At the intake end of a plug-in module, this cap guards two 40 mm fans at x ±20.6 mm, takes the heads of eight 2.9 mm screws at x ±4.6 and ±36.6, y ±16, and guides the module in an 82.5 x 41.3 bay. With d measured from the fans' faces toward the bay's bulkhead, the bulkhead is at d 16 with a round-ended slot 5.7 x 10.3 high at x 0, y −5; a 1.6 mm circuit board, 23 high, stands with its inner face at x 36.4 from d 3.5 to 28, has 2.2 mm holes at d 6.2, y 8.8 and d 17.5, y ±8.8, and enters, through a window in the bulkhead, a socket at d 20.5 that may take no push; eight leads arrive at x −2.4, bent to −0.5 by d 0, and eight at 38.8, both at y −10.5. It takes 30 N from a 12 mm finger, 100 N on its guide if inserted upside down and 30 N sideways; 50,000 a year, class V-0.

One PC-ABS V0 moulding does all of this, with a slide for the board's tray and another for the groove below.

The guide is a hollow post, 5.4 x 10 mm, reaching d 31. It leads the card by 3 mm, so upside down it strikes the bulkhead first. Its nose gathers 1.6 mm a side, more than the cap's 1.45 mm of play. At 30 N sideways the root sees 30 × 13 / 32 = 12 MPa. A rib above and below the post meets the bulkhead at d 16 and spares the socket.

Each intake has diagonal ribs and a 20 mm ring, 1.2 mm wide and 5 deep. Openings stay under 9 mm. A 30 N push at the centre gives about 29 MPa; one on the ring needs a test.

The wall between the fans is hollow. It takes the left fan's leads down to a groove underneath, clear of the air. Three studs are heat-staked over the board.

The model, in CadQuery:

```python
"""End cap. A room and a guard for each stack. Board and leads lie outside these rooms, in a tray on the right side and a groove below.
z is 0 at the cap's outer face and rises toward the fans: z = 13 - d."""

from math import cos, radians, sin, tan
import cadquery as cq

DRAFT = 0.6
FAN = 40
FAN_PITCH = 41.2
HOLE_PITCH = 32
HOLE_D = 3.5
LEAD_ANGLE = 30
GROOVE_W = 4.4
GROOVE_DEPTH = 1.1
NOTCH_R = 19.9
SCREW_HOLE = 3.2
CAP_W, CAP_H, CAP_L, CAP_R = 79.6, 39.2, 13, 2.5
CAP_WALL, FACE_T, GUARD_T, GUARD_SIZE, GUARD_RING, GUARD_RIB = 1.3, 2, 5, 35.4, 20, 1.2
POST_W, POST_H, POST_Y, POST_L, POST_NOSE, POST_TAPER, POST_WALL = 5.4, 10, -5, 18, 5, 18, 1.2
STOP_W, STOP_H, STOP_L = 2.4, 16, 3
TRAY_H = 26.2
TONGUE_L = 6.5
COVER_T = 0.2
COVER_REAR = 5
WAY_H, WAY_R, WAY_START, WAY_W = 39.4, 3.7, -4.5, 8.6  # the left stack's leads pass under the cap
BOARD_X = 36.4
BOARD_T = 1.6
BOARD_H = 23
BOARD_GAP = 3.5
STUD_D = 2
STUD_HEAD = 3.4
STUD_HEAD_T = 0.6
STUDS = ((6.2, 8.8), (17.5, 8.8), (17.5, -8.8))
PAD_U = 4.8
PAD_V = -9.2
PAD_PITCH = 2.1
PAD_ROW = 2.6
WINDOW = (9.8, 8.3)
WIDTH = FAN_PITCH + FAN
FAN_X = (-FAN_PITCH / 2, FAN_PITCH / 2)
SCREWS = [(x + i * HOLE_PITCH / 2, j * HOLE_PITCH / 2) for x in FAN_X for i in (-1, 1) for j in (-1, 1)]


def polar(r, angle):
    return r * cos(radians(angle)), r * sin(radians(angle))


def rounded(width, height, radius):
    """A sketch of a rectangle with round corners."""
    return cq.Sketch().rect(width, height).vertices().fillet(radius).reset()


def drafted(plan, start, end, draft=DRAFT):
    """Extrudes a sketch along z: full size at start, drafted toward end."""
    solid = cq.Workplane("XY").placeSketch(plan).extrude(abs(end - start), taper=draft)
    if end < start:
        solid = solid.mirror("XY")
    return solid.translate((0, 0, start))


def lead_notch():
    """Where a fan's leads come in, in line with the notch in its flange."""
    (x, y), half = polar(NOTCH_R + GROOVE_DEPTH, LEAD_ANGLE), GROOVE_W / 2
    return (
        cq.Workplane("XY")
        .polyline([(x - 5, y - half), (x + 3, y - half - 0.2), (x + 3, y + half + 0.2), (x - 5, y + half)])
        .close()
        .extrude(BOARD_GAP)
        .cut(cq.Workplane("XY").circle(NOTCH_R).extrude(BOARD_GAP))
    )


def guide_post(inset=0):
    """Its nose gathers 1.6 a side and leads the card by 3. Off centre, it stops a module that is upside down."""
    straight, width = POST_H - POST_W, POST_W - 2 * inset
    neck = POST_NOSE - POST_L
    neck_width = width - 2 * (CAP_WALL - neck) * tan(radians(DRAFT))
    shank = cq.Sketch().push([(0, POST_Y)]).slot(straight, width, 90)
    nose = cq.Sketch().push([(0, POST_Y)]).slot(straight, neck_width, 90)
    return drafted(shank, CAP_WALL, neck).union(drafted(nose, neck, neck - POST_NOSE + 3 * inset, POST_TAPER))


def lead_way(thickness, start=WAY_START):
    """A band along the cap's underside, round its corner and up to the tray: inside the cap's surface, or outside if negative."""
    outer, inner = [
        rounded(WIDTH - 2 * inset, WAY_H - 2 * inset, WAY_R - inset) for inset in sorted((0, thickness))
    ]
    return (
        outer.face(inner, mode="s")
        .push([(start + WIDTH / 2, -BOARD_H / 2 - FAN / 2)])
        .rect(WIDTH, FAN, mode="i")
        .reset()
    )


def lead_pad(motor, core):
    """On the board, from the cap's mouth: a row for each motor, a column each for PWM, tachometer, ground and 12 V."""
    return PAD_U + core * PAD_PITCH, PAD_V + motor * PAD_ROW


staked = True

side, floor = WIDTH / 2, BOARD_X - CAP_WALL
outline = rounded(CAP_W, CAP_H, CAP_R)
room = rounded(CAP_W - 2 * CAP_WALL, CAP_H - 2 * CAP_WALL, CAP_R - CAP_WALL)

ring_inner = GUARD_RING / 2 - GUARD_RIB / 2
guard = drafted(cq.Sketch().circle(GUARD_RING / 2 + GUARD_RIB / 2), 0, GUARD_T).cut(
    cq.Workplane(obj=cq.Solid.makeCone(ring_inner, ring_inner + GUARD_T * tan(radians(DRAFT)), GUARD_T))
)
for angle in (45, -45):
    guard = guard.union(drafted(cq.Sketch().rect(FAN + 2, GUARD_RIB, angle), 0, GUARD_T))

# round the screws, joined to the walls
boss = HOLE_D + 2 * CAP_WALL
boss_x, boss_y = (FAN_PITCH + HOLE_PITCH + boss) / 2, (HOLE_PITCH + boss) / 2
bosses = (
    cq.Sketch()
    .push([(i * boss_x, j * boss_y) for i in (-1, 1) for j in (-1, 1)])
    .face(rounded(2 * boss, 2 * boss, boss / 2))
    .reset()
    .push([(0, -boss_y), (0, boss_y)])
    .face(rounded(FAN_PITCH - HOLE_PITCH + boss, 2 * boss, boss / 2 - 0.1))
    .reset()
    .rect(POST_W, CAP_H)  # divider
    .push([(floor + side / 2, 0)])  # floor of the tray
    .rect(side, CAP_H)
    .reset()
    .push([(side / 2, (GROOVE_DEPTH + POST_WALL - WAY_H) / 2)])  # floor of the groove
    .rect(side, GROOVE_DEPTH + POST_WALL)
    .reset()
    .clean()
    .face(rounded(CAP_W - CAP_WALL, CAP_H - CAP_WALL, CAP_R - CAP_WALL / 2), mode="i")
    .clean()
)
# the divider is hollow, and takes the left stack's leads down to the groove
shaft = cq.Sketch().push([(0, -CAP_WALL - 0.1)]).rect(POST_W - 2 * POST_WALL + 0.3, CAP_H)
holes = cq.Sketch().push(SCREWS).circle(SCREW_HOLE / 2 + 0.1)
stop = cq.Sketch().push([(0, POST_Y)]).slot(STOP_H - STOP_W, STOP_W, 90)  # stands clear of the screw heads
tray = cq.Sketch().push([((floor + side + 1) / 2, 0)]).rect(side + 1 - floor, TRAY_H)

cap = drafted(outline, CAP_L, 0).cut(drafted(room, CAP_L, FACE_T))
for x in FAN_X:
    opening = cq.Workplane("XY").placeSketch(rounded(GUARD_SIZE, GUARD_SIZE, 2)).extrude(FACE_T)
    cap = cap.cut(opening.translate((x, 0, 0)))
for x in FAN_X:
    cap = cap.union(guard.translate((x, 0, 0)))
cap = (
    cap.union(drafted(bosses, 0, CAP_L))
    .union(drafted(tray, 0, CAP_L))
    .union(drafted(tray, 0, -TONGUE_L))  # backs the board under all its parts
    .union(cq.Workplane("XY").placeSketch(lead_way(GROOVE_DEPTH)).extrude(CAP_L))
    .union(drafted(stop, 0, -STOP_L))
    .union(guide_post())
    .cut(guide_post(POST_WALL))
    .cut(drafted(shaft, CAP_L, CAP_WALL))
    .cut(drafted(holes, CAP_L, 0))
)

# seat of the cover, a 0.2 mm insulating film over board and leads, behind a ramp that lifts the bay's edge over it
lip = -COVER_REAR - 0.2
seat = (
    cq.Workplane("XZ")
    .polyline([
        (side, CAP_L),
        (side, lip),
        (side + COVER_T, lip),
        (side - 1, -TONGUE_L),
        (side + 2, -TONGUE_L),
        (side + 2, CAP_L),
    ])
    .close()
    .extrude(CAP_H, both=True)
)
cap = cap.cut(seat)

# the board's pocket
pocket_w, pocket_l, pocket_depth = BOARD_H + 0.3, CAP_L + TONGUE_L, side + 1 - BOARD_X
spread = 2 * pocket_depth * tan(radians(DRAFT))
pocket = (
    cq.Workplane("YZ", origin=(BOARD_X, 0, CAP_L - CAP_WALL - pocket_l / 2))
    .rect(pocket_w, pocket_l)
    .workplane(offset=pocket_depth)
    .rect(pocket_w + spread, pocket_l + spread)
    .loft(ruled=True)
)
cap = cap.cut(pocket)

# window for the solder joints
u, v = lead_pad(1.5, 1.5)
cap = cap.cut(cq.Workplane("XY", origin=(floor, v, CAP_L - u)).box(3 * CAP_WALL, *WINDOW))

# the right stack's leads come in
cap = cap.cut(lead_notch().mirror("XZ").translate((FAN_X[1], 0, CAP_L - BOARD_GAP)))

# the left stack's groove
cap = cap.cut(
    cq.Workplane("XY", origin=(0, 0, CAP_WALL)).placeSketch(lead_way(GROOVE_DEPTH, 0)).extrude(WAY_W)
)

spare = STUD_HEAD_T * (STUD_HEAD / STUD_D) ** 2
stud_points = [(v, CAP_L - u) for u, v in STUDS]
cap = cap.union(
    cq.Workplane("YZ", origin=(BOARD_X, 0, 0))
    .pushPoints(stud_points)
    .circle(STUD_D / 2)
    .extrude(BOARD_T + (0 if staked else spare))
)
if staked:
    cap = cap.union(
        cq.Workplane("YZ", origin=(BOARD_X + BOARD_T, 0, 0))
        .pushPoints(stud_points)
        .circle(STUD_HEAD / 2)
        .extrude(STUD_HEAD_T)
    )

result = cap
```
